Inside a fibre termination box, each incoming cable is clamped just behind its entry. This part carries the cable from below. Heights in mm are from the box's floor, other positions from the midpoint between two M3 studs.
- The studs stand 26 apart, across the cable.
- Cables are 8 to 14 across, and arrive with their underside 10 above the floor.
- A steel bridge, 38 x 13.5, with an arch 4 high over flat feet, presses the cable down with 250 N. It must still grip the thinnest cable.
- With no cable in, the bridge rests on this part and its nuts are tightened all the same.
- The sheath must not be cut.
- Room: 45 across the cable, 30 along it.
- Dry rooms, -10 to +50 °C.
- Moulds, if used, open in a straight line.
- 40,000 a year.

With the cable's underside fixed at 10 mm, the top is set at 11 mm. The bed is then a trough 1 mm deep, and the empty clamp closes to 5 mm, well under the thinnest cable.

The trough has a radius of 8 mm, so a 14 mm cable lies in it freely. It runs right across, and both ends are rounded off at 2 mm to spare the sheath.

The part is injection moulded in PA6-GF30, which is stiff and creeps little under a standing load. A solid block would sink and cool slowly, so it is cored from below into four pockets, with 1.8 mm outer walls. Crossed ribs, 1.2 mm thick, stand under the middle of the bed, where the roof is only 1.5 mm, and take the 250 N to the floor.

Two bosses of 6.4 mm surround the studs. They carry the nuts' force when no cable is in. All hollows are drafted and open downwards, so the mould needs no slide.

The part in CadQuery (millimetres):

```python
"""Cradle."""

import math

import cadquery as cq

T = 1
ENTRY_Z = 19
GROMMET_BORE = 16  # the installer fits a grommet in each entry that is opened
CLAMP_L = 38
CLAMP_W = 13.5
CLAMP_PITCH = 26
CLAMP_HOLE = 3.6
CRADLE_H, BED_FLARE = 11, 2
CABLE_BED = ENTRY_Z - GROMMET_BORE / 2 - T  # level with the bottom of the grommet's bore
CRADLE_ROOF, CRADLE_BOSS, CRADLE_RIB = 2.5, 6.4, 1.2
SADDLE_R = 1
ARCH_R = 8
WALL = 1.8
DRAFT = 1


def cradle_room():
    """The cradle's hollow underside: four pockets between its ribs and bosses, and the holes for the studs."""
    pockets = (
        cq.Sketch()
        .rect(CLAMP_L - 2 * WALL, CLAMP_W - 2 * WALL)
        .rect(CLAMP_L, CRADLE_RIB, mode="s")
        .rect(CRADLE_RIB, CLAMP_W, mode="s")
        .push([(-CLAMP_PITCH / 2, 0), (CLAMP_PITCH / 2, 0)])
        .circle(CRADLE_BOSS / 2, mode="s")
        .reset()
    )
    room = cq.Workplane("XY").placeSketch(pockets).extrude(CRADLE_H - CRADLE_ROOF, taper=DRAFT / 2)
    holes = (
        cq.Workplane("XY", origin=(0, 0, CRADLE_H))
        .workplane(invert=True)
        .pushPoints([(-CLAMP_PITCH / 2, 0), (CLAMP_PITCH / 2, 0)])
        .circle(CLAMP_HOLE / 2)
        .extrude(CRADLE_H, taper=-DRAFT / 2)
    )
    return room.union(holes)


outline = cq.Sketch().rect(CLAMP_L, CLAMP_W).vertices().fillet(SADDLE_R).reset()
cradle = cq.Workplane("XY").placeSketch(outline).extrude(CRADLE_H, taper=DRAFT / 2)

# the cable's bed runs right across, and is rounded off at both ends
flare_x = ARCH_R + BED_FLARE
flare_y = CLAMP_W / 2 - BED_FLARE
mid = BED_FLARE * math.sqrt(0.5)
bed = (
    cq.Workplane("XY", origin=(0, 0, CABLE_BED + ARCH_R))
    .moveTo(0, -CLAMP_W / 2)
    .lineTo(flare_x, -CLAMP_W / 2)
    .threePointArc((flare_x - mid, -flare_y - mid), (ARCH_R, -flare_y))
    .lineTo(ARCH_R, flare_y)
    .threePointArc((flare_x - mid, flare_y + mid), (flare_x, CLAMP_W / 2))
    .lineTo(0, CLAMP_W / 2)
    .close()
    .revolve(360, (0, 0, 0), (0, 1, 0))
)

result = cradle.cut(bed).cut(cradle_room())
```
